Two of these runners, 400,000 a year, guide a drive tray in its bay and carry a 0.8 kg drive; each slides in a groove made for a 10 mm high runner, with its floor 3.4 from the tray's steel arm. On the arm's face, along the line of the drive's screws, stand collars 5.0 across and 0.7 high at y = -19.2, -79.2 and -120.8 (y forward from the tray's screen), where pan heads 6.9 × 2.46 are tightened without squeezing the runner, and 1.2 thick barbed tabs at y = -33.8 and -105.2, with necks 3 wide and barbs 4.6 wide that begin 1.9 off the arm and end at 3.0. The arm ends at y = -139.5, a 0.3 mm strip spring may lie under the runner between the screws, the air can be damp, and plastics are UL 94 V-0.

Sliding, snapping on and light load suit polyamide: PA6 V-0, injection moulded with a straight pull. The bar is 3.2 thick and 10 high, and its last 11 mm taper to a tip that finds the groove.

Each screw hole is counterbored to 7.2, with a floor 0.6 off the arm. The collar stands 0.1 above that floor, so the head seats on steel and only traps the rail. The heads end at 3.16, just inside the bar. Polyamide swells in damp air, so the outer two holes are slots with 1 mm of float.

At each tab two bridges, 17 long and 0.9 wide, spread by 0.7 to let the barbs through and close behind them. Being fast at both ends, they strain by about 24 × 0.7 × 0.45 / 17² = 2.6%. The back stands 0.3 off the arm except at pads round the screws, which leaves room for the strip spring. Pockets between the screws keep the walls even.

CAD program (CadQuery, mm):

```python
"""Rail. x = 0 lies on the arm, z = 0 on the screws."""

from math import radians, tan
import cadquery as cq

SCREW_YS = [-19.2 - d for d in (0, 60, 101.6)]          # the longest drive ends 16.9 before the first hole
SCREW_HOLE, COLLAR_H = 3.8, 0.7                         # each screw's head seats on a steel collar drawn from the arm
FIT = 0.1
DRAFT = 1
T, R = 1.2, 1                                           # sheet, inside radius
TABS = [(-32.2, -1), (-106.8, 1)]                       # rail tabs: y of the root, and the way the bend runs from it
NECK_W = 3
BARB_AT = 1.9
RAIL_T, RAIL_H, RAIL_FRONT, RAIL_TAPER, RAIL_END = 3.2, 10, -2, -127, -138
RAIL_BAR, RAIL_TIP = (RAIL_H / 2, 4.4, 1), (2.5, 1.2, 2.2)      # half height at the arm and outside, width of the chamfer
RAIL_WALL, PAD_D, COUNTERBORE = 1.4, 9, 7.2             # for #6-32 pan heads, 6.9 across and 2.46 high
BRIDGE_L, BRIDGE_SLIT = 17, 1
SCREW_FLOAT = 1                                         # polyamide swells in damp air, so the outer holes are slots
STRIP_T = 0.3
COLLAR_D = SCREW_HOLE + T


def rail_section(inner, outer, chamfer_w):
    flat = RAIL_T - chamfer_w
    side = [(STRIP_T, inner), (flat, inner - (flat - STRIP_T) * tan(radians(DRAFT))), (RAIL_T, outer)]
    return side + [(x, -z) for x, z in reversed(side)]


def at_screws(d, x0, x1):
    """A round at the middle screw and slots at the outer ones, from x0 to x1."""
    return (
        cq.Workplane("YZ", origin=(x0, 0, 0))
        .pushPoints([(SCREW_YS[1], 0)])
        .circle(d / 2)
        .pushPoints([(y, 0) for y in SCREW_YS[::2]])
        .slot2D(SCREW_FLOAT + d, d)
        .extrude(x1 - x0)
    )


def rounded_rect(y, z, length, width, radius):
    return cq.Sketch().push([(y, z)]).rect(length, width).reset().vertices().fillet(radius)


pocket, floor, clear = RAIL_H / 2 - RAIL_WALL, BARB_AT - FIT, (COUNTERBORE + SCREW_FLOAT) / 2 + RAIL_WALL

# Bar, with a tapered tip that finds the groove
rail = (
    cq.Workplane("XZ", origin=(0, RAIL_FRONT, 0))
    .polyline(rail_section(*RAIL_BAR))
    .close()
    .workplane(offset=RAIL_FRONT - RAIL_TAPER)
    .polyline(rail_section(*RAIL_BAR))
    .close()
    .workplane(offset=RAIL_TAPER - RAIL_END)
    .polyline(rail_section(*RAIL_TIP))
    .close()
    .loft(ruled=True)
)
rail = rail.faces(">Y").edges(">X").chamfer(0.9)

# Screw pads, with the side spring between them. The heads sit on the collars, which stand just proud of the counterbores' floors: they trap the rail and don't squeeze it
rail = (
    rail.union(at_screws(PAD_D, 0, STRIP_T))
    .cut(at_screws(COLLAR_D + 2 * FIT, 0, RAIL_T))
    .cut(at_screws(COUNTERBORE, COLLAR_H - FIT, RAIL_T))
)

# Pockets between the screws
starts = [RAIL_FRONT - 2 * RAIL_WALL, *[y - clear for y in SCREW_YS]]
pockets = [
    rounded_rect((start + screw + clear) / 2, 0, start - screw - clear, 2 * pocket, 0.6)
    for start, screw in zip(starts, SCREW_YS)
]
rail = rail.cut(
    cq.Workplane("YZ", origin=(RAIL_T, 0, 0)).placeSketch(*pockets).extrude(floor - RAIL_T, taper=DRAFT)
)

# Two bridges, fast at both ends, spread and close behind the barbs of each tab
slit = pocket - FIT - BRIDGE_SLIT / 2
slits = [
    rounded_rect(y + way * (R + T / 2), z, BRIDGE_L, width, 0.45)
    for y, way in TABS
    for z, width in ((0, NECK_W + 2 * FIT), (slit, BRIDGE_SLIT), (-slit, BRIDGE_SLIT))
]
rail = rail.cut(cq.Workplane("YZ").placeSketch(*slits).extrude(floor))

result = rail
```
